Please design the top of a drone's battery pack. It also has to hold the pack in the aircraft and give the hand something to pull. We need 5,000 a year.

Datum: middle of the case's front edge, at its rim; y runs rearward, z up. The case is PC-ABS, 48 x 144 mm outside with 1.2 mm walls and 3 mm corners. Its rear wall has a notch 34.1 mm wide and 3.2 mm deep. The battery socket fills a notch in the middle of the front wall, 25.2 mm wide at the rim, and its top is level with the rim. A 0.5 mm film, 34 mm wide, lies from y = 122.6 to 143.9 with its top at z = -2.7 and needs something to bond to. The pack is never reopened.

It slides forward under a roof at z = 1.7 that ends at y = 133.3. The aircraft's tail wall stands from y = 142.3 to 143.8, and its opening ends at z = 1.65. The pack weighs 550 g and must stay put at 3 g. One hand should release it with under 10 N.

Lid, handle and latch can be one moulding, since PC-ABS bends enough for a short spring and welds to a case of the same plastic. The plate is 1.2 mm thick. Two ribs inside the case walls, with 0.1 mm of room, locate it sideways for welding. They leave 4.8 mm at each end, so the welding nest must hold plate and case flush at the front: more than 0.5 mm too far back, and the barb no longer springs up inside the tail wall. A flat underside would give ultrasonic welding nothing to melt first, so the plate has a ridge 0.3 mm high and 0.4 mm wide at its foot, along the middle of the case's rim, broken at the socket and at the rear notch.

The latch is a tongue 16 mm wide, 1.8 mm thick and 30 mm long, cut free on three sides. Its barb starts at y = 136.8, behind the roof, and its steep face stands at 141.8, 0.5 mm inside the tail wall. It overlaps the wall by 1.5 mm, across the full 16 mm, against a pull of 0.55 x 3 x 9.81 = 16 N. The front slope pushes the tongue down as the pack slides in.

Pressing the ridged thumb pad to clear 1.5 mm takes about 8 N, at roughly 1% strain. Sliding the pack in bends the tongue nearer its root, to 1.5 x 1.8 x 1.5 / 17.8² = 1.3%. Sharp corners at the root could double the strain there and crack the tongue after many battery changes, so the ends of the two side slots are rounded by 0.5 mm and the corner under the root by 0.8 mm. Ribs 2.7 mm deep wall in the space under the tongue and carry the film. The handle runs on to y = 159, with a turned-down edge for the fingers.

CAD program (FreeCAD, mm):

```python
"""Battery lid."""

import math
import FreeCAD as App
import Part
from FreeCAD import Vector

DRAFT = 1
BATTERY = (48, 144, 41)
BATTERY_WALL = 1.2
LATCH_ROOT = 124
LATCH_END = 154
LATCH_W = 16
LATCH_T = 1.8
LATCH_BARB = (141.8, 1.95)
HANDLE_W = 34
HANDLE_RIB = 2.7


def tan(a):
    return math.tan(math.radians(a))


def outline(x0, x1, y0, y1, z, r=0):
    """A rectangular wire at z, its corners rounded by r."""
    if not r:
        corners = [Vector(x0, y0, z), Vector(x1, y0, z), Vector(x1, y1, z), Vector(x0, y1, z)]
        return Part.makePolygon(corners + corners[:1])
    arcs = [
        Part.makeCircle(r, Vector(x, y, z), Vector(0, 0, 1), angle, angle + 90)
        for x, y, angle in (
            (x1 - r, y0 + r, 270),
            (x1 - r, y1 - r, 0),
            (x0 + r, y1 - r, 90),
            (x0 + r, y0 + r, 180),
        )
    ]
    edges = []
    for arc, following in zip(arcs, arcs[1:] + arcs[:1]):
        start = arc.valueAt(arc.LastParameter)
        end = following.valueAt(following.FirstParameter)
        edges += [arc, Part.makeLine(start, end)]
    return Part.Wire(edges)


def pad(x, y, z0, z1, draft=0, r=0):
    """A block of the sizes x and y (a length about the middle, or from and to) at z0, which draft narrows toward z1."""
    (x0, x1), (y0, y1) = (v if isinstance(v, tuple) else (-v / 2, v / 2) for v in (x, y))
    base = outline(x0, x1, y0, y1, z0, r)
    if not draft:
        return Part.Face(base).extrude(Vector(0, 0, z1 - z0))
    less = abs(z1 - z0) * tan(draft)
    end = outline(x0 + less, x1 - less, y0 + less, y1 - less, z1, r and max(r - less, 0.2))
    return Part.makeLoft([base, end], True, True)


def pair(block, across):
    """Two copies of the block, across apart in x."""
    return [block.translated(Vector(x, 0, 0)) for x in (-across / 2, across / 2)]


GUARD_Y = (LATCH_ROOT - 1.4, BATTERY[1] - 0.1)

barb, rise = LATCH_BARB
slot, rib = LATCH_W + 2.4, BATTERY_WALL

plate = pad(BATTERY[0], (0, BATTERY[1]), 0, BATTERY_WALL, r=3)
handle = pad(HANDLE_W, (BATTERY[1] - 5, LATCH_END + 5), 0, BATTERY_WALL, r=3)
lip = pad(HANDLE_W - 4, (LATCH_END + 3, LATCH_END + 4.4), 0, -5, DRAFT)

# the handle's outer ribs and the wall that joins them
guard = pad(HANDLE_W, (GUARD_Y[0], LATCH_END + 2), 0, -HANDLE_RIB, DRAFT)
guard = guard.cut(pad(HANDLE_W - 2 * rib, (LATCH_ROOT, LATCH_END + 5), 0, -HANDLE_RIB, -DRAFT))

# inner ribs wall in the latch's pocket, from within the guard's wall to the lip
latch_ribs = pair(pad(rib, (LATCH_ROOT - 0.7, LATCH_END + 3.5), 0, -HANDLE_RIB, DRAFT), slot + rib)
side_ribs = pair(pad(1, (6, BATTERY[1] - 6), 0, -1.5), BATTERY[0] - 2 * BATTERY_WALL - 1.2)

# ridge that melts into the case's rim in ultrasonic welding
ridge = pad(BATTERY[0] - 0.8, (0.4, BATTERY[1] - 0.4), 0, -0.3, 30, 2.6)
ridge = ridge.cut(pad(BATTERY[0] - 1.6, (0.8, BATTERY[1] - 0.8), 0, -0.3, -30, 2.2))
ridge = ridge.cut(pad(26, (0, 2), -1, 1))  # socket
ridge = ridge.cut(pad(HANDLE_W + 1, (BATTERY[1] - 2, BATTERY[1]), -1, 1))  # rear notch

lid = plate.multiFuse([handle, lip, guard, *latch_ribs, *side_ribs, ridge]).removeSplitter()
lid = lid.cut(pad(slot, (LATCH_ROOT, LATCH_END + 1.2), 0, 2))

# the tongue's root, rounded underneath
root = pad(slot + 1, (LATCH_ROOT - 0.5, LATCH_ROOT + 1.5), BATTERY_WALL - LATCH_T, BATTERY_WALL)
lid = lid.fuse(root).removeSplitter()
corner = Part.Vertex(0, LATCH_ROOT, BATTERY_WALL - LATCH_T)
lid = lid.makeFillet(0.8, [min(lid.Edges, key=lambda e: e.distToShape(corner)[0])])

# sprung tongue
tongue = pad(LATCH_W, (LATCH_ROOT + 1, LATCH_END), BATTERY_WALL - LATCH_T, BATTERY_WALL)
lid = lid.fuse(tongue).removeSplitter()

# round ends of the side slots
slot_end = pad((slot - LATCH_W) / 2, (LATCH_ROOT, LATCH_ROOT + 4), -2, 2, r=0.5)
for end in pair(slot_end, (slot + LATCH_W) / 2):
    lid = lid.cut(end)

profile = [
    Vector(-LATCH_W / 2, y, z)
    for y, z in (
        (barb - 5, BATTERY_WALL),
        (barb, BATTERY_WALL),
        (barb, BATTERY_WALL + rise),
        (barb - 0.6, BATTERY_WALL + rise),
    )
]
catch = Part.Face(Part.makePolygon(profile + profile[:1])).extrude(Vector(LATCH_W, 0, 0))

# thumb pad
thumb_rib = pad(LATCH_W - 2, 1.2, BATTERY_WALL, BATTERY_WALL + 2.5, DRAFT)
thumb_pad = [thumb_rib.translated(Vector(0, LATCH_END - 3.2 + y, 0)) for y in (-2.4, 0, 2.4)]

result = lid.multiFuse([catch, *thumb_pad]).removeSplitter()
Part.show(result)
```
